- Hollow steering shaft of a scooter, joining a welded steel fork to a height-adjustable handlebar stem.
- Datum: its foot, flush under the fork's 8 mm crown plate, which has a 35.2 mm hole.
- Bearings, 35 mm bore: lower thrust face at 19 mm, upper outer face at 358 mm. An M35 × 1 locknut, 8 mm high, sits above.
- Stop collar, 35.2 mm bore, at 60–68 mm, held by an M5 screw.
- Stem: 24.9 mm; its foot moves between 203 and 344 mm. An M5 dog screw at 373 mm guides it.
- Stem clamp: 28.6 mm bore, 16 mm high. Nothing may pass 427 mm.
- Two 5 mm lines leave sideways between 159 and 193 mm. A third leaves rearward at the foot, 4 mm off centre, in an 8.4 mm tube.
- Braking: 93 N m fore and aft at the lower bearing.
- Rain and salt; 20 a year.

A weld joins this shaft to the fork, so I choose S355, which welds without losing a heat-treated temper. It is turned from 40 × 8 mm tube. At the lower bearing, 93 N m on a 35/24 mm section gives 28 MPa.

The 40 mm stock remains as a shoulder between crown and lower bearing. The journals are 35 mm, and the shaft narrows to 32 mm between them, so the lower bearing slides over most of its length freely. The top 207 mm is bored to 25 mm for the stem; below the stem's lowest place the tube keeps its 24 mm bore.

The top is 28.6 mm for the clamp, with a 2.5 × 24 mm slit that lets it close. A 16 × 34 mm window for two lines lies on the flank, near the neutral axis in braking. A 9 mm groove at the foot passes the third line's tube. Black-passivated zinc follows welding.

CAD program (FreeCAD, mm):

```python
"""Steerer. Here z counts from the ground: the foot, the brief's datum, lies at z = 257.
The window lies on the flank, where braking and the rider's pull bend the tube least."""

import math
import FreeCAD as App
import Part
from FreeCAD import Vector

STEER_RANGE = (-30, 225)
WALL = 3
FORK_COVER_TOP = 268
HEAD_BEARING, HEAD_BEARING_Z = (35, 47, 7), (276, 615)  # the outer faces of the two bearings
STEERER_D = 28.6
STEERER_BORE = 25
STEERER_TOP = 661
STEERER_STOCK, TUBE_BORE, WAIST_D, WAIST_Z, NECK_D = 40, 24, 32, (330, 605), 33
REAMED_TO, PILOT_D, PILOT_TO = 454, 24.5, 452  # below the lowered stem the tube keeps its own bore
CROWN_T = 8
CROWN_Z = FORK_COVER_TOP - WALL
NUT_H = 8
COLLAR_Z = 317
COLLAR_T = 8
WINDOW_Z = (416, 450)
WINDOW_SLOT = 16
KEY_Z = 630
KEY_SCREW = (5, 6)
CLAMP_H = 16
STEM_LINES = {"front": (4, -5), "rear": (-4, -3.2), "harness": (-4, 3.2)}
GUIDE_GROOVE = 9


def rod(d, start, end):
    way = Vector(*end) - Vector(*start)
    return Part.makeCylinder(d / 2, way.Length, Vector(*start), way)


def slot(width, z0, z1, x0, x1):
    """An upright slot with round ends, from z0 to z1, drawn out from x0 to x1."""
    w = width / 2
    a, b = Vector(x0, -w, z0 + w), Vector(x0, w, z0 + w)
    c, d = Vector(x0, w, z1 - w), Vector(x0, -w, z1 - w)
    edges = [
        Part.Arc(a, Vector(x0, 0, z0), b).toShape(),
        Part.LineSegment(b, c).toShape(),
        Part.Arc(c, Vector(x0, 0, z1), d).toShape(),
        Part.LineSegment(d, a).toShape(),
    ]
    return Part.Face(Part.Wire(edges)).extrude(Vector(x1 - x0, 0, 0))


def turned(profile):
    """A half section (r, z), turned about z."""
    points = [Vector(r, 0, z) for r, z in profile]
    face = Part.Face(Part.makePolygon(points + points[:1]))
    return face.revolve(Vector(0, 0, 0), Vector(0, 0, 1), 360)


def polar(r, degrees):
    return r * math.cos(math.radians(degrees)), r * math.sin(math.radians(degrees))


STOP_Z = COLLAR_Z + COLLAR_T / 2
STEERER_FOOT, NUT_Z, JOURNAL = CROWN_Z - CROWN_T, HEAD_BEARING_Z[1], HEAD_BEARING[0] / 2
THREAD_TOP, CLAMP_Z = NUT_Z + NUT_H + 1, STEERER_TOP - CLAMP_H
STEERER_TOP_END = [(STEERER_D / 2 - 0.5, STEERER_TOP), (STEERER_D / 2, STEERER_TOP - 0.5), (STEERER_D / 2, CLAMP_Z - 0.5), (NECK_D / 2, CLAMP_Z - 3), (NECK_D / 2, THREAD_TOP + 1), (JOURNAL, THREAD_TOP)]
STEERER_WAIST = [(JOURNAL, WAIST_Z[1]), (WAIST_D / 2, WAIST_Z[1] - 6), (WAIST_D / 2, WAIST_Z[0] + 6), (JOURNAL, WAIST_Z[0])]
STEERER_PROFILE = [(STEERER_BORE / 2, STEERER_TOP - 0.5), (STEERER_BORE / 2 + 0.5, STEERER_TOP), *STEERER_TOP_END, *STEERER_WAIST, (JOURNAL, HEAD_BEARING_Z[0]), (STEERER_STOCK / 2, HEAD_BEARING_Z[0]),
                   (STEERER_STOCK / 2, CROWN_Z), (JOURNAL, CROWN_Z), (JOURNAL, STEERER_FOOT + 0.5), (JOURNAL - 0.5, STEERER_FOOT), (TUBE_BORE / 2 + 2, STEERER_FOOT), (TUBE_BORE / 2, STEERER_FOOT + 3),
                   (TUBE_BORE / 2, PILOT_TO - 0.1), (PILOT_D / 2, PILOT_TO), (PILOT_D / 2, REAMED_TO), (STEERER_BORE / 2, REAMED_TO)]
SLIT_W, SLIT_L, FRONT_LINE_X = 2.5, 24, STEM_LINES["front"][0]
LUG_ANGLE = 90 - (STEER_RANGE[0] + STEER_RANGE[1] - 360) / 2


def slit(top, length):
    """A clamping slit down the +x wall of a tube."""
    return slot(SLIT_W, top - length, top + 5, 0, 30)


def window_way():
    return slot(WINDOW_SLOT, WINDOW_Z[0], WINDOW_Z[1], -30, 0)


steerer = turned(STEERER_PROFILE)
steerer = steerer.cut([slit(STEERER_TOP, SLIT_L), window_way()])
steerer = steerer.cut(rod(GUIDE_GROOVE, (FRONT_LINE_X, 0, STEERER_FOOT), (FRONT_LINE_X, 30, STEERER_FOOT)))  # passes the hose guide
steerer = steerer.cut([rod(KEY_SCREW[0], (0, 0, KEY_Z), (0, 30, KEY_Z)), rod(5.1, (0, 0, STOP_Z), (*polar(30, LUG_ANGLE), STOP_Z))])

result = steerer.removeSplitter()
Part.show(result)
```
